Each pole of a 15 A, 480 V circuit breaker needs a conductor from its supply terminal down to its fixed contact. Three poles and 3,000 breakers make 9,000 a year.

Datum: the axis of the terminal's M4 screw, at the underside of the terminal lug, which is 13 mm square. Inboard means toward the breaker's middle.
- The screw comes up from below into the lug.
- The moulded seat has a groove 10.4 mm wide, its floor 2 mm below the lug. The groove ends 6.4 mm outboard.
- The seat's wall drops away 12 mm inboard, to a chamber floor 19 mm below the lug.
- An insulating barrier stands 17 to 18.5 mm inboard, with an opening on the floor 10.4 wide and 2.4 high.
- The contact tip, a 7 mm disc, is brazed on with its back 17 mm below the lug, centred 36 mm inboard.
- On that floor, live parts of the mechanism start 54 mm inboard; keep 10 mm away.

A 14 kA fault lets through an estimated 600,000 A²s.

Terminal and contact lie 17 mm apart in height, and a single bent strip joins them without an extra joint to heat up. It is copper, 10 x 2 mm, stamped, stepped in a forming tool and silvered.

The upper end lies in the seat's groove, which keeps it from turning as the terminal is tightened. The groove is 1.5 mm deep and the strip 2, so the lug bears on copper and not on the moulding. A 4.5 mm hole passes the screw.

The riser stands 14 to 16 mm inboard, between the seat's wall and the barrier, 1 mm clear of the latter. From there the strip runs along the chamber's floor, which backs it under the contact's blows, and through the barrier's opening. It ends 41 mm inboard: 1.5 mm past the tip, and 13 mm short of the mechanism.

At the screw hole 11 mm² remain, so 15 A is 1.4 A/mm². The full 20 mm² warms by about 8 K in the fault.

CAD program (FreeCAD, mm):

```python
"""Line strap."""

import FreeCAD as App
import Part
from FreeCAD import Vector

BEND_R = 2  # inside radius of the strap's bends
M4_CLEAR = 4.5
BREAKER_FLOOR = 8
LUG_Y = 70
LUG_Z = 27
STRAP_T, STRAP_W, STRAP_END, STRAP_RISER = 2, 10, 76, 55
LINE_STRAP_Y = 29

floor = BREAKER_FLOOR + STRAP_T / 2

# From under a lug, which is the origin; the sizes are measured from the breaker's middle and back.
front = STRAP_END - LUG_Y
back = LINE_STRAP_Y - LUG_Y
riser_front = STRAP_RISER - LUG_Y + STRAP_T / 2
riser_back = riser_front - STRAP_T
foot_top = floor - LUG_Z + STRAP_T / 2
foot_bottom = foot_top - STRAP_T

# The section of a bent strip, with square corners
section = [
    (front, 0),
    (riser_back, 0),
    (riser_back, foot_top),
    (back, foot_top),
    (back, foot_bottom),
    (riser_front, foot_bottom),
    (riser_front, -STRAP_T),
    (front, -STRAP_T),
]
points = [Vector(-STRAP_W / 2, y, z) for y, z in section]
profile = Part.Face(Part.makePolygon(points + points[:1]))
strap = profile.extrude(Vector(STRAP_W, 0, 0))

# Bends: BEND_R is the inside radius
inside = [(riser_front, -STRAP_T), (riser_back, foot_top)]
outside = [(riser_back, 0), (riser_front, foot_bottom)]
for corners, radius in ((inside, BEND_R), (outside, BEND_R + STRAP_T)):
    middles = [Vector(0, y, z) for y, z in corners]
    edges = [e for e in strap.Edges if any(e.CenterOfMass.distanceToPoint(m) < 1e-4 for m in middles)]
    strap = strap.makeFillet(radius, edges)

hole = Part.makeCylinder(M4_CLEAR / 2, STRAP_T + 2, Vector(0, 0, -STRAP_T - 1))

result = strap.cut(hole)
Part.show(result)
```
